Design the lower half of a robot mower's sealed chassis (IP45; 20,000 a year). Datum: ground under the rear axle; X forward, Y left, Z up, mm.

- Lid: underside Z175; 5 mm foam cord in a 4.4 groove along X−90/288, Y±113, corners R20/25. Screws 4.2: (−50,±123), (60,±123), (150,±123), (235,±123), (298,±45).
- Rear panel, 4.2: (−100,±55,175); from below (−79,±99,66).
- Wheel drives: axles cambered 2°, rising outward, through Y±162, Z106; flange face at 126 along each from the mower's middle, spigot Ø46, O-ring 46x2, three 4.2 screws on R33.5, one forward. Each: 4.5 N m, 30 N at 163.
- Battery 42x130x68, centre (−51,−12), Z68–136; plug 12x5.5x21 at (−51,76,84). Hatch screws 3.5: X−84.5/−17.5, Y0/±66, Z66.
- Cutter: its Ø68 cup passes through the floor at (185,0); bellows flange R72–80, six 3.5 screws on R85 from 30°, Z104.
- Rails Ø8: (152,±34), foot Z106. Lift screw Ø6: (138,0). Bridge, 3.5: (136,±47,184).
- Board, 2.9: (−58,±50), (72,±50), Z151.
- Caster beam, 4.2: (276,±52), (258,±98), Z104.
- Grommets Ø12: front, Y0, Z136/154.
- Leads along the sides: Ø4, Ø2.2, and two of Ø2.2 side by side.

One part must hold drives, lift and battery in line and keep water out, so I mould it in ABS with 3.3 mm walls and 1° draft. Slides form the cambered motor seats and the grommet holes.

The floor lies at Z66 round the battery and rises to Z104 over the cutter. The battery stands in a well that is open from below, so changing it leaves the electronics covered. Just a small cable hole joins the two rooms.

A tongue round the rim ends at Z171.6. It squeezes the 5 mm cord to 3.4 mm, about a third. All screws from below end in blind bosses, so none opens a leak.

Each drive's 4.5 N m puts 45 N on each of its three screws, which have bosses of their own round the ring-shaped seat. Ribs tie rail sockets and bridge posts to the side walls. One rail socket is round, the other 0.8 mm longer sideways, so that the slide can't bind. Open forks grip the leads.

The part in CadQuery (millimetres):

```python
"""Tub."""

import math
import cadquery as cq

DRAFT = 1
PRESS = 0.06
BIG, MID, SMALL = (4.2, 16, 3.3, 4.6, 8.4), (3.5, 13, 2.8, 3.9, 7), (2.9, 9.5, 2.3, 3.2, 6)
PILOT = 2
BOSS = 4


def both(*places):
    """Each place and its mirror image on the right side."""
    return [(x, side * y, *rest) for x, y, *rest in places for side in (1, -1)]


def polar(radius, count, start=0, centre=(0, 0)):
    turns = [math.radians(start + 360 * k / count) for k in range(count)]
    return [(centre[0] + radius * math.cos(a), centre[1] + radius * math.sin(a)) for a in turns]


def lean(height, angle=DRAFT):
    return abs(height) * math.tan(math.radians(angle))


def outline(points, radius=0):
    """A flat polygon; radius rounds all its corners, or each by its own."""
    corners = [cq.Vector(x, y, 0) for x, y in points]
    face = cq.Face.makeFromWires(cq.Wire.makePolygon(corners, close=True))
    for corner, r in zip(corners, radius if isinstance(radius, (list, tuple)) else [radius] * len(points)):
        if r:
            face = face.fillet2D(r, [min(face.Vertices(), key=lambda v: (v.Center() - corner).Length)])
    return face.outerWire()


def oblong(x0, x1, y0, y1, radius=0):
    return outline([(x0, y0), (x1, y0), (x1, y1), (x0, y1)], radius)


def grown(wire, amount):
    return wire.offset2D(amount)[0] if abs(amount) > 1e-6 else wire


def prism(wire, z0, z1, draft=DRAFT):
    """The outline at z0, carried to z1; it narrows on the way by the draft."""
    foot = wire.moved(cq.Location((0, 0, z0)))
    if not draft:
        return cq.Solid.extrudeLinear(foot, [], cq.Vector(0, 0, z1 - z0))
    head = grown(wire, -lean(z1 - z0, draft)).moved(cq.Location((0, 0, z1)))
    return cq.Solid.makeLoft([foot, head], True)


def pins(places, d, z0, z1, draft=DRAFT, plane=cq.Plane.named("XY")):
    """Round posts or holes, d across at z0, narrowing toward z1 by the draft."""
    way, high, tip = plane.zDir * (1 if z1 > z0 else -1), abs(z1 - z0), d / 2 - lean(z1 - z0, draft)
    post = cq.Solid.makeCone(d / 2, tip, high) if draft else cq.Solid.makeCylinder(d / 2, high)
    feet = [cq.Plane(plane.toWorldCoords((x, y, z0)), plane.xDir, way) for x, y, *_ in places]
    return [post.moved(cq.Location(foot)) for foot in feet]


def pilots(places, screw, z, depth, plane=cq.Plane.named("XY"), draft=0.5):
    """Cored holes for thread-forming screws, each with a lead-in; depth is signed."""
    return pins(places, screw[PILOT] + 0.2 * draft, z, z + depth, draft, plane) + pins(places, screw[0] + 0.2, z, z + math.copysign(0.7, depth), 45, plane)


def rib(a, b, thick, z0, z1):
    """A straight rib from a to b in plan, rooted at z0."""
    turn = math.degrees(math.atan2(b[1] - a[1], b[0] - a[0]))
    return prism(oblong(0, math.dist(a, b), -thick / 2, thick / 2), z0, z1, 0.6).moved(cq.Location((a[0], a[1], 0), (0, 0, 1), turn))


def eased(room, radius, toward):
    """A room with the edges of those of its faces rounded that look that way; cut from a moulding, it leaves round inside corners."""
    faces = [face for face in room.Faces() if face.normalAt().dot(cq.Vector(*toward)) > 0.5]
    return room.fillet(radius, [edge for face in faces for edge in face.Edges()])


def across(points, reach, radius=0):
    """A side profile (x, z) carried from the left side to the right."""
    profile = outline(points, radius).moved(cq.Location(cq.Plane.named("XZ", (0, reach, 0))))
    return cq.Solid.extrudeLinear(profile, [], cq.Vector(0, -2 * reach, 0))


def group(solids):
    """Several solids on one workplane, to be joined or cut together."""
    return cq.Workplane("XY").newObject(solids)


AXLE_Z, CAMBER, WHEEL_MID = 106, 2, 162  # the axle's height at the middle of the tread
TUB_X, TUB_HALF, TUB_CORNERS, TUB_WALL = (-90, 288), 113, (20, 25), 3.3
TUB_FLOOR, DECK_FLOOR, TONGUE_FOOT, TUB_RIM, RAMP = 66, 104, 167.7, 171.6, (30, 55)
LID_UNDER = 175
PANEL_TOP_SCREWS = both((-100, 55))
PANEL_FOOT_SCREWS = both((-79, 99))
LID_SCREWS, LUG_Z = both((-50, 123), (60, 123), (150, 123), (235, 123), (298, 45)), 158
BAY, BAY_CORNER, BAY_ROOF, BAY_CABLE = (-75, -27, -80, 80), 5, 140, (-57, -45, 56, 70)
HATCH_SCREWS = [(x, y) for x in (-84.5, -17.5) for y in (-66, 0, 66)]
PACK = (42, 130, 68)
PACK_Y = -12
LINK_AT, LINK, LINK_HELD = (-51, 76, 84), (11.9, 5.5, 21), 10  # the foot of the battery's MR30 plug and socket, their size, and how deep the socket is pressed into its holder
MAIN_Z = 151
MAIN_SCREWS = both((-58, 50), (72, 50))
TOWER_D, TOWER_WALL, WALL_RIBS = 9, 2.6, (72, 112, 170, 212, 250)
CABLE_FORKS = dict(cutter=(160, -71, 123, 4), dock=(195, -88, 130, 4.4), left=(170, 101, 152, 2.2), right=(170, -101, 152, 2.2))  # where a lead is gripped, and its width; the dock's two leads lie side by side
PAD_S = 126
PAD_BORE = 46
PAD_D = 54.2
FLANGE_R = 33.5
O_RING = (46, 2)
FLANGE_SCREWS, SEAL_SET = polar(FLANGE_R, 3), 0.78  # an O-ring's groove is so deep, of its cord
CUTTER = (185, 0)
OPENING = 72
RAILS, RAIL, SOCKET_Z, RAIL_Z = both((152, 34)), (8, 85), 114, 106  # ISO 2338 pins, held at both ends; they stand close to the lead screw, so that its thrust can't cock the carriage
RAIL_PLAY, RAIL_FLOAT = 0.15, 0.8  # the right rail floats sideways, so that the carriage can't bind
SCREW_AT = (138, 0)
JOURNAL = 6
BRIDGE_SCREWS = both((136, 47))
BRIDGE_Z = 184
RING_SCREWS = polar(85, 6, 30)
BEAM_SCREWS = both((276, 52), (258, 98))
GROMMET_Z = dict(dock=136, drop=154)
GROMMET = (12, 2.2, 16, 2)


def axle_plane(side):
    """Z runs out along that side's cambered axle."""
    return cq.Plane(cq.Location((0, side * WHEEL_MID, AXLE_Z), (1, 0, 0), side * (CAMBER - 90)) * cq.Location((0, 0, -WHEEL_MID)))


def stubs(side, places, d, deep, draft):
    """Posts or holes behind a motor seat's cambered face, drawn straight across the mower."""
    near, far = [cq.Wire.makeCircle(r, cq.Vector(0, 0, 0), cq.Vector(0, 0, 1)) for r in (d / 2, d / 2 + draft * lean(deep))]
    inward = cq.Location((0, -side * deep, 0))
    faces = [cq.Location(axle_plane(side)) * cq.Location((x, y, PAD_S)) for x, y in places]
    return [cq.Solid.makeLoft([near.moved(face), far.moved(inward * face)], True) for face in faces]


def tub_plan(grow=0.0):
    rear, front = (r + grow for r in TUB_CORNERS)
    return oblong(TUB_X[0] - grow, TUB_X[1] + grow, -TUB_HALF - grow, TUB_HALF + grow, [rear, front, front, rear])


def shifted(places, by):
    return [(x + by[0], y + by[1]) for x, y in places]


def tub_form(inset=0.0, top=TUB_RIM):
    """The tub as a solid: deep at the tail, raised over the cutter, with the battery bay and hollow towers standing up from below."""
    x0, x1 = (x - 0.6 * inset for x in RAMP)
    hollows = [across([(x0 - 3, TUB_FLOOR - 5 + inset), (x1, DECK_FLOOR + inset), (300, DECK_FLOOR + inset), (300, TUB_FLOOR - 5)], 130, [0, 8 + inset, 0, 0]),
               eased(prism(grown(oblong(*BAY, BAY_CORNER), inset), TUB_FLOOR - 1, BAY_ROOF + inset), TUB_WALL / 2 + inset, (0, 0, 1))]
    wall = inset * TOWER_WALL / TUB_WALL
    for places, z in ((MAIN_SCREWS[2:], MAIN_Z - 11), (BRIDGE_SCREWS, TONGUE_FOOT - 1)):
        hollows += pins(places, TOWER_D + 2 * wall, DECK_FLOOR - 1, z + wall)
    return cq.Workplane(obj=prism(tub_plan(-inset), TUB_FLOOR + inset, top, -DRAFT)).cut(group(hollows))


def blind_bosses(places, screw, face, depth):
    """Closed bosses behind a face, so that no screw hole reaches the sealed room; and their pilots."""
    way = math.copysign(1, depth)
    return pins(places, screw[BOSS] + 0.4, face + way, face + depth + way * 2), pilots(places, screw, face, depth)


def toward_rim(x, y):
    return (x, math.copysign(TUB_HALF + 0.5, y)) if abs(y) > TUB_HALF else (min(max(x, TUB_X[0] - 0.5), TUB_X[1] + 0.5), y)


def cradle():
    """Ribs under the bay's roof that stand round the top of the pack."""
    x0, x1, _, y1 = BAY
    middle, half, end = (x0 + x1) / 2, PACK[0] / 2 + 0.3, PACK[1] / 2 + 0.3
    ribs = [((middle + way * half, y), (middle + way * (x1 - middle + 1), y)) for way in (1, -1) for y in (-45, 30)]
    ribs += [((middle + dx, PACK_Y + way * end), (middle + dx, way * (y1 + 1))) for way in (1, -1) for dx in (-7.4, 7.4)]
    return [rib(a, b, 2.2, BAY_ROOF + 1, BAY_ROOF - 16) for a, b in ribs]


def link_plan(grow=0.0):
    wide, thick, _ = LINK
    return oblong(-wide / 2 - grow, wide / 2 + grow, -thick / 2 - grow, thick / 2 + grow, 2 + grow)


def link_holder():
    """A slit pocket down the bay's wall; the battery's socket is pressed into it from below, up to a shoulder."""
    (x, y, z), (wide, thick, long), root = LINK_AT, LINK, BAY_ROOF + 1
    shoulder, mouth = z + long, z + long - LINK_HELD
    body = prism(oblong(-wide / 2 - 2.2, wide / 2 + 2.2, -thick / 2 - 2, BAY[3] - y + 0.5), mouth, root, -0.5)
    rooms = [prism(link_plan(-PRESS / 2), mouth, shoulder, 0), prism(link_plan(0.3), mouth, mouth + 0.7, 30), prism(link_plan(-0.6), shoulder, root, 0.5), prism(oblong(-3.5, 3.5, -9, 0), mouth, root, 0.5)]
    return cq.Workplane(obj=body).cut(group(rooms)).translate((x, y, 0))


def rail_seats(z0, z1):
    (left, right), d = RAILS, RAIL[0] + RAIL_PLAY
    slot = cq.Workplane("XY", origin=(right[0], right[1], z0)).slot2D(d + RAIL_FLOAT, d, 90).extrude(z1 - z0)
    return pins([left], d, z0, z1, 0) + slot.vals()


def make_tub():
    lugs, floor, seats = LID_SCREWS + PANEL_TOP_SCREWS, DECK_FLOOR + TUB_WALL, rail_seats(SOCKET_Z, RAIL_Z)
    from_below = [blind_bosses(HATCH_SCREWS, MID, TUB_FLOOR, 8.5), blind_bosses(PANEL_FOOT_SCREWS, BIG, TUB_FLOOR, 13.8),
                  blind_bosses(shifted(RING_SCREWS, CUTTER), MID, DECK_FLOOR, 9), blind_bosses(BEAM_SCREWS, BIG, DECK_FLOOR, 12.8)]
    tub = tub_form(top=TONGUE_FOOT)
    for side in (1, -1):  # seats for the motor flanges
        tub = tub.union(group(stubs(side, [(0, 0)], PAD_D, 18, 0.6) + stubs(side, FLANGE_SCREWS, BIG[BOSS] - 0.4, 18, 0.6)))
    tub = tub.union(prism(tub_plan(lean(TONGUE_FOOT - TUB_FLOOR)), TONGUE_FOOT, TUB_RIM, 2))  # the tongue that enters the lid's groove
    tub = tub.union(group(pins(lugs, BIG[BOSS] + 0.4, TONGUE_FOOT, LID_UNDER) + pins(lugs, BIG[BOSS] + 0.4, TONGUE_FOOT, LUG_Z) + [rib(p, toward_rim(*p), 2.8, TONGUE_FOOT, LUG_Z) for p in lugs]))
    tub = tub.cut(group([eased(tub_form(TUB_WALL, TUB_RIM + 1).val(), TUB_WALL / 2, (0, 0, -1))]))
    tub = tub.union(group([boss for bosses, _ in from_below for boss in bosses]))
    tub = tub.union(group(pins(MAIN_SCREWS[:2], SMALL[BOSS] + 0.4, BAY_ROOF + 1, MAIN_Z) + pins(MAIN_SCREWS[2:], SMALL[BOSS] + 0.4, MAIN_Z - 10, MAIN_Z) + pins(BRIDGE_SCREWS, MID[BOSS] + 0.5, TONGUE_FOOT + 0.5, BRIDGE_Z)))
    tub = tub.union(group(pins(RAILS, RAIL[0] + 5, floor - 1, SOCKET_Z) + pins([SCREW_AT], JOURNAL + 5, floor - 1, SOCKET_Z)))
    tub = tub.union(group([rib((x, y + math.copysign(5, y)), (x, math.copysign(TUB_HALF - 1, y)), 2, floor - 1, SOCKET_Z - 1) for x, y in RAILS + BRIDGE_SCREWS]))
    tub = tub.union(group([rib((x, -TUB_HALF + 1), (x, TUB_HALF - 1), 2.2, floor - 1, SOCKET_Z - 1) for x in (92, 240)]))
    tub = tub.union(group([rib((RAMP[1] + 6, y), (TUB_X[1] - 1, y), 2.2, floor - 1, SOCKET_Z - 1.5) for y in (-64, 64)]))
    tub = tub.union(group([rib((x, side * (TUB_HALF - 8)), (x, side * (TUB_HALF - 0.6)), 2.6, floor - 1, LUG_Z) for x in WALL_RIBS for side in (1, -1)]))
    tub = tub.union(group([rib((BAY[1] + 1, y), (RAMP[0] + 3, y), 2.2, TUB_FLOOR + 2, TUB_FLOOR + 10) for y in (-68, -22, 22, 68)]))
    tub = tub.union(link_holder())
    tub = tub.union(group(cradle() + [rib((x, y - d / 2 - 3.4), (x, y + d / 2 + 3.4), 2.4, floor - 1, z + 5) for x, y, z, d in CABLE_FORKS.values()]))
    holes = [hole for _, some in from_below for hole in some] + pilots(lugs, BIG, LID_UNDER, -14) + pilots(MAIN_SCREWS, SMALL, MAIN_Z, -8.6) + pilots(BRIDGE_SCREWS, MID, BRIDGE_Z, -10.8)
    holes += seats + pins([SCREW_AT], JOURNAL + 0.25, SOCKET_Z, RAIL_Z, 0) + pins(RAILS, RAIL[0] + 1.8, SOCKET_Z, SOCKET_Z - 1, 45)
    holes += [prism(oblong(x - 3, x + 3, y - 0.48 * d, y + 0.48 * d), z - d / 2 - 0.3, z + 6, -0.6) for x, y, z, d in CABLE_FORKS.values()]
    holes += pins([CUTTER], OPENING, DECK_FLOOR - 1, floor + 1, 0) + [prism(oblong(*BAY_CABLE, 3), BAY_ROOF - 0.5, BAY_ROOF + TUB_WALL + 1, 0.5)]
    holes += pins([(0, z) for z in GROMMET_Z.values()], GROMMET[0], TUB_X[1] - 5, TUB_X[1] + 5, 0, cq.Plane.named("YZ"))
    for side in (1, -1):
        plane = axle_plane(side)
        holes += stubs(side, [(0, 0)], PAD_BORE + 0.4, 20, -0.6) + pins([(0, 0)], O_RING[0] + 5.4, PAD_S, PAD_S - SEAL_SET * O_RING[1], 0, plane) + pilots(FLANGE_SCREWS, BIG, PAD_S, -13.1, plane, CAMBER)
    return tub.cut(group(holes))


result = make_tub()
```
